On the carriage of a measuring machine, an upright ram of 80 x 70 mm slides through a guide tube, and a mast 1045 mm tall stands behind it. This piece joins the two. From the ram's axis (x right, y back), the guide's top takes M6 screws at (±60, ±55), and the mast's foot M5 screws from below at x -43 and 137, y 70 and 136. The mast with its drive and covers weighs about 14 kg, and braking reaches 3 m/s² front to back and 5 m/s² sideways. A cable bundle rises at (100, 133). The tower's formed covers leave a space from x -93 to 157 and y -88 to 170, its sides leaning in by 3° toward front and rear, and the rear one is screwed on here, with M4 screws at x -3 and 67. One per machine, 200 a year.

Both neighbours end in flat faces, so a flat plate joins them. It is laser-cut from 6061-T6, then drilled and tapped in a jig. The cut blank alone can't be fixed to guide, mast or cover, so the program also draws the ten screw holes: four 6.6 mm holes for the guide's screws, four 5.5 mm holes for the mast's, and two M4 threads, 7 mm deep, at mid-thickness in the rear edge.

Thickness matters most. The mast's rear screws stand 81 mm behind the nearest guide screws, so the plate works as a cantilever. Braking front to back gives 14 kg x 3 m/s² x 0.5 m = 21 N·m. At 20 mm thick the plate tilts roughly 0.2 mrad, or 0.2 mm at the mast's top. Half the thickness would tilt eight times as much.

The plate measures 230 x 258 mm with 40 mm corners. It reaches the covers at front and rear, where two M4 threads in the rear edge hold the cover, and stays clear of their leaning sides. The ram's opening is 92 x 82 mm, 6 mm clear all round. Cables pass through a 36 mm hole. Two more windows, 45 x 105 and 85 x 40 mm, are cut in the same run.

The part in OpenSCAD (millimetres):

```openscad
// Tower base. The origin is the middle of its underside, 32 mm right of the ram's axis and 41 mm behind it.

$fn = 96;

ABS_T = 3;
RAM_X = 588;
RAM_Y = 1378;
RAM_W = 80;
RAM_D = 70;
TOWER_BASE_T = 20;
TOWER_X = 620;
TOWER_Y = 1419;
TOWER_W = 256;
TOWER_D = 264;
TOWER_R = 40;
RUN_OUT = 3;  // pitches of core hole under a blind thread
eps = 0.01;

RAM_IN_TOWER = [RAM_X - TOWER_X, RAM_Y - TOWER_Y];
TOWER_CABLE_WAY = [68, 92];

module rect(u0, u1, v0, v1, radius) {
    translate([u0 + radius, v0 + radius])
        offset(r = radius)
            square([u1 - u0 - 2 * radius, v1 - v0 - 2 * radius]);
}

module centred(width, height, radius) {
    rect(-width / 2, width / 2, -height / 2, height / 2, radius);
}

// The through screw holes. x and y count from the ram's axis
module holes() {
    translate(RAM_IN_TOWER) {
        for (x = [-60, 60], y = [-55, 55])
            translate([x, y]) circle(d = 6.6);  // guide, M6
        for (x = [-43, 137], y = [70, 136])
            translate([x, y]) circle(d = 5.5);  // mast, M5
    }
}

// A blind thread down along -z, with its core hole running on below
module blind_thread(d, depth, pitch) {
    translate([0, 0, -depth])
        cylinder(d = d, h = depth + eps);
    translate([0, 0, -depth - RUN_OUT * pitch])
        cylinder(d = d - pitch, h = RUN_OUT * pitch + eps);
}

module tower_base() {
    difference() {
        linear_extrude(TOWER_BASE_T)
            difference() {
                centred(TOWER_W - 26, TOWER_D - 2 * ABS_T, TOWER_R);
                rect(50, 95, -100, 5, 10);
                rect(-55, 30, 70, 110, 10);
                translate(RAM_IN_TOWER)
                    centred(RAM_W + 12, RAM_D + 12, 6);
                translate(TOWER_CABLE_WAY)
                    circle(18);
                holes();
            }
        // rear cover, M4
        for (x = [-3, 67])
            translate([RAM_IN_TOWER[0] + x, TOWER_D / 2 - ABS_T, TOWER_BASE_T / 2])
                rotate([-90, 0, 0])
                    blind_thread(4, 7, 0.7);
    }
}

tower_base();
```
